The left front arm of our folding drone is a channel, open below. This piece closes it and is also the landing foot.

Measure from the rotor's axis, x outward, z = 0 at the piece's underside near the pivot; the body's deck lies 0.2 mm below that. The arm's edge is at z 2.5: an eye of 5.7 mm radius at x −64.3, a beam, and a motor cup of 21.4 mm. Its bosses, 3.2 mm thick, take 1.4 mm screws from below at x −55, −35.5 and 11.3.

Round the arm's post a 7 mm cam stands on the deck and reaches up into the eye, to z 0.6. On it rides a click ring, also 7 mm across, which slides 0.5 mm up and down and must turn with the arm. Its two lugs are 8.9 mm overall and 1.8 mm wide, undersides at z 1.05. A 14 N spring pushes it down, and both must stay in when the arm is off its post.

A lamp lens, 13 × 4.6 mm with a 15 × 6 mm flange, looks down at x −21. The ground is at z −30.5; the foot stands 5.3 mm noseward of the axis and takes 8 N. Pushed hard open, the arm meets its stop with 60 N on this piece's edge at the root. 100,000 a year.

One ABS moulding does the three jobs: lid, keyway and leg.

The tray follows the arm's edge with 1.1 mm walls; its edge at the root meets the stop, and the 60 N there have to be tested. Collars round the two inner bosses line the halves up before the screws go in.

For the ring there is a 7.2 mm hole with a slot of 9.1 × 1.9 mm across it. The lugs slide in the slot and carry the click torque into the arm. The slot's ledges lie at z 0.75, 0.3 mm under the lugs, so they don't touch in use but catch the ring when the arm is off its post. The arm can then be handled as a closed unit.

The leg tapers from 9 × 5 mm to 4.4 × 3 mm. Its upper 20 mm are cored from inside, which saves mass and avoids a thick lump under the cup. At the tip 8 N on 11 mm² is only 0.7 MPa.

The lens drops in from above and rests on its flange. Two small holes under the motor let air through.

The tray's inner walls, the collars, the lens's window and the air holes are drawn straight. They need 0.6° of draft, like the other holes, before the mould is cut.

The part in CadQuery (millimetres):

```python
"""Front cover L."""

import math
import cadquery as cq

WALL = 1.1
DRAFT = 0.6                      # degrees, on tapered holes, pockets and bosses; the tray's inner walls, the collars, the lens's window and the air holes are straight
ARC = "arc"                      # marks a point of an outline that an arc passes through
SMALL_CLEAR = 1.6
SMALL_HEAD = 3.0
SMALL_BOSS = 3.2
LEAD_IN, SPIGOT_H, SPIGOT_PLAY = 0.3, 0.6, 0.1  # of the bosses, posts and dowels that locate one moulding on the next
ARM_H, ARM_SEAM, END_PLAY = 7.0, 2.5, 0.2  # the detent spring lifts each arm against the shell over it
RIM_Z = 37.5                     # hull to top shell
DECK_Z = RIM_Z - ARM_H - END_PLAY
EYE_R = 5.7
POD_R = 10.7
POD_DROP = 1.2
POD_VENTS = [(4.8, 4.6), (-4.8, 4.6)]
POD_VENT_D = 2.4
NUB_X, SLEEVE_END, BEAM_START, BEAM_Z = 11.3, -31.5, -40.0, 0.4
COVER_SEAT_Z = 1.5
LAMP_X = -21.0
RING_D = 7.0
RING_T = 1.2
RING_PLAY = 0.2
LUG, LUG_T, LUG_DROP = (8.9, 1.8), 0.85, 0.3  # over both lugs; off its post the ring drops so far, onto ledges in the cover
CAM_H, CAM_CATCH, TOOTH_H = 0.8, 0.5, 0.6
RING_Z = CAM_H - CAM_CATCH + TOOTH_H - END_PLAY
LENS = (13, 4.6)

ARM_Z = DECK_Z + END_PLAY        # underside
PIVOT = (-64.3, 0)               # in the arm's own coordinates
FLANKS = ((-55, -9.2, 5), (SLEEVE_END, -6.2, 5), (SLEEVE_END, 6.2, 5), (-57, 7.4, 6))  # corners of the sleeve, from the eye out along the front side and back
BEAM = (5.6, 4.4)                # half widths, inner and outer end
FOOT = (-5.3, (9, 5), (4.4, 3))  # y, and length by width at the root and at the tip
COVER_SCREWS = [(-55, 0), (-35.5, 0), (NUB_X, 0)]  # the one beside the eye holds the spring shut
SKID_Z = -4.5
REAR_KEEL_Z = -2.8
LEG_CORE = 20.0


def polar(r, angle, about=(0, 0)):
    return about[0] + r * math.cos(math.radians(angle)), about[1] + r * math.sin(math.radians(angle))


def slope(height, angle=DRAFT):
    return abs(height) * math.tan(math.radians(angle))


def headings(points):
    """The directions in which an outline reaches and leaves each of its points."""
    def leaving(k, way):
        p, m, q = (cq.Vector(points[(k + way * i) % len(points)][:2]) for i in range(3))
        bent = ARC in points[(k + way) % len(points)]
        d = (m - p) * (q - p).Length ** 2 - (q - p) * (m - p).Length ** 2 if bent else m - p
        return d.normalized() * way

    def crown(k):
        a, p, b = (cq.Vector(points[(k + i) % len(points)][:2]) for i in (-1, 0, 1))
        return ((b - p) * (a - p).Length ** 2 - (a - p) * (b - p).Length ** 2).normalized()

    return [(crown(k),) * 2 if ARC in p else (leaving(k, -1), leaving(k, 1)) for k, p in enumerate(points)]


def inset(points, by):
    """A counter-clockwise convex outline moved inward."""
    out = []
    for p, (u, v) in zip(points, headings(points)):
        q = cq.Vector(p[:2]) + cq.Vector(-u.y - v.y, u.x + v.x) * (by / (1 + u.dot(v)))
        rounded = len(p) > 2 and ARC not in p
        out.append((q.x, q.y, *([max(p[2] - by, 0.3)] if rounded else p[2:])))
    return out


def outline(points, z):
    """A closed wire through corners (x, y), rounded corners (x, y, radius) and points on arcs (x, y, ARC)."""
    corners = []
    for p, (u, v) in zip(points, headings(points)):
        c = cq.Vector(p[:2])
        if len(p) == 2 or ARC in p:
            corners.append([c])
        else:
            half = math.acos(u.dot(v)) / 2
            run = p[2] * math.tan(half)
            corners.append([c - u * run, c + (v - u).normalized() * (p[2] / math.cos(half) - p[2]), c + v * run])
    start = corners[0][0]
    path = cq.Workplane("XY", origin=(0, 0, z)).moveTo(start.x, start.y)
    for k, here in enumerate(corners):
        if ARC in points[k]:
            continue
        if len(here) == 3:
            path = path.threePointArc(here[1], here[2])
        following, after = (k + 1) % len(points), (k + 2) % len(points)
        end = corners[following][0]
        if ARC in points[following]:
            path = path.threePointArc(end, corners[after][0])
        else:
            path = path.lineTo(end.x, end.y)
    return path.close()


def stack(*sections):
    """A ruled loft through wires."""
    return cq.Workplane(obj=cq.Solid.makeLoft([s.val() for s in sections], True))


def prism(points, z0, z1):
    return outline(points, z0).extrude(z1 - z0)


def pegs(places, d, root, tip):
    """Bosses or cored holes, d across at the tip and wider toward the root."""
    way = math.copysign(1, tip - root)
    cone = cq.Solid.makeCone(d / 2 + slope(tip - root), d / 2, abs(tip - root), cq.Vector(0, 0, 0), cq.Vector(0, 0, way))
    return cq.Workplane("XY", origin=(0, 0, root)).pushPoints(places).eachpoint(lambda loc: cone.moved(loc), True)


def tangent(point, way):
    """Where a line from the point touches the arm's root eye."""
    dx, dy = point[0] - PIVOT[0], point[1] - PIVOT[1]
    return polar(EYE_R, math.degrees(math.atan2(dy, dx) + way * math.acos(EYE_R / math.hypot(dx, dy))), PIVOT)


def tray(points, z):
    return stack(outline(inset(points, 0.5), z), outline(inset(points, 0.03), z + 0.5), outline(points, ARM_SEAM))


def leg(wall, *heights):
    y, root, tip = FOOT
    return stack(*[
        cq.Workplane("XY", origin=(0, y, z)).slot2D(*[a + (a - b) * z / ARM_Z - 2 * wall for a, b in zip(root, tip)])
        for z in heights
    ])


# outlines of the arm's root eye with its raised sleeve, and of the beam
sleeve = [tangent(FLANKS[-1], 1), (*polar(EYE_R, 195, PIVOT), ARC), tangent(FLANKS[0], -1), *FLANKS]
beam = [(BEAM_START, -BEAM[0]), (-6, -BEAM[1]), (-6, BEAM[1]), (BEAM_START, BEAM[0])]

room = (
    prism(inset(sleeve, WALL), WALL, ARM_SEAM + 1)
    .union(prism(inset(beam, WALL), BEAM_Z + WALL, ARM_SEAM + 2))
    .union(pegs([(0, 0)], 2 * (POD_R - WALL - 0.1), ARM_SEAM + 3, WALL - POD_DROP))
    .cut(pegs([PIVOT], 2 * EYE_R - 0.5, 0, 6))
    .cut(pegs(COVER_SCREWS[:2], SMALL_HEAD + 2.2, REAR_KEEL_Z, ARM_SEAM))
    .cut(pegs(COVER_SCREWS[2:], SMALL_HEAD + 2.5, -1, 6))
)

cover = (
    cq.Workplane("XZ")
    .polyline([(0, -POD_DROP), (POD_R - 0.8, -POD_DROP), (POD_R - 0.05, 0.2 - POD_DROP + 0.6), (POD_R, ARM_SEAM), (0, ARM_SEAM)])
    .close()
    .revolve(360, (0, 0, 0), (0, 1, 0))
    .union(tray(sleeve, 0))
    .union(tray(beam, BEAM_Z))
    .union(pegs(COVER_SCREWS[2:], SMALL_BOSS + 0.2, ARM_SEAM, COVER_SEAT_Z))
    .union(leg(0, -0.5, -POD_DROP - 0.3, -ARM_Z))
    .cut(room)
    .cut(leg(1.05, 0.5, max(WALL - ARM_Z, -LEG_CORE)))
)

# collars round the arm's bosses
collars = (
    cq.Workplane("XY", origin=(0, 0, ARM_SEAM))
    .pushPoints(COVER_SCREWS[:2])
    .circle(SMALL_HEAD / 2 + 1.05)
    .circle((SMALL_BOSS + SPIGOT_PLAY) / 2)
    .extrude(SPIGOT_H + LEAD_IN)
)
cover = cover.union(collars)

# screw holes, and the detent ring's bore with its lead-in
ring_r = (RING_D + RING_PLAY) / 2
mouth = cq.Solid.makeCone(
    ring_r - 0.1, ring_r + LEAD_IN + 0.1, LEAD_IN + 0.2, cq.Vector(*PIVOT, LEAD_IN + 0.1), cq.Vector(0, 0, -1)
)
cover = (
    cover.cut(pegs(COVER_SCREWS, SMALL_HEAD, SKID_Z, COVER_SEAT_Z))
    .cut(pegs([PIVOT], RING_D + RING_PLAY, ARM_SEAM + 0.5, -0.5))
    .cut(pegs(COVER_SCREWS, SMALL_CLEAR, 0, 3))
    .cut(cq.Workplane(obj=mouth))
)

# air holes
vents = (
    cq.Workplane("XY", origin=(0, 0, -POD_DROP - 0.2))
    .pushPoints(POD_VENTS)
    .circle(POD_VENT_D / 2)
    .extrude(0.5 + POD_DROP + 0.2)
)

# pocket for the ring's lugs
ledge = RING_Z + RING_T - LUG_T - LUG_DROP
lug_h = ARM_SEAM + 0.5 - ledge
lug_x, lug_y = LUG[0] + RING_PLAY, LUG[1] + RING_PLAY / 2
lugs = (
    cq.Workplane("XY", origin=(*PIVOT, ledge))
    .rect(lug_x, lug_y)
    .workplane(offset=lug_h)
    .rect(lug_x + 2 * slope(lug_h), lug_y + 2 * slope(lug_h))
    .loft(ruled=True)
)

# the lamp's window
window = (
    cq.Workplane("XY", origin=(LAMP_X, 0, -1))
    .rect(LENS[0] + 0.2, LENS[1] + 0.2)
    .extrude(3)
    .edges("|Z")
    .fillet(1.1)
)

cover = cover.cut(vents).cut(lugs).cut(window)

result = cover.mirror("XZ")
```
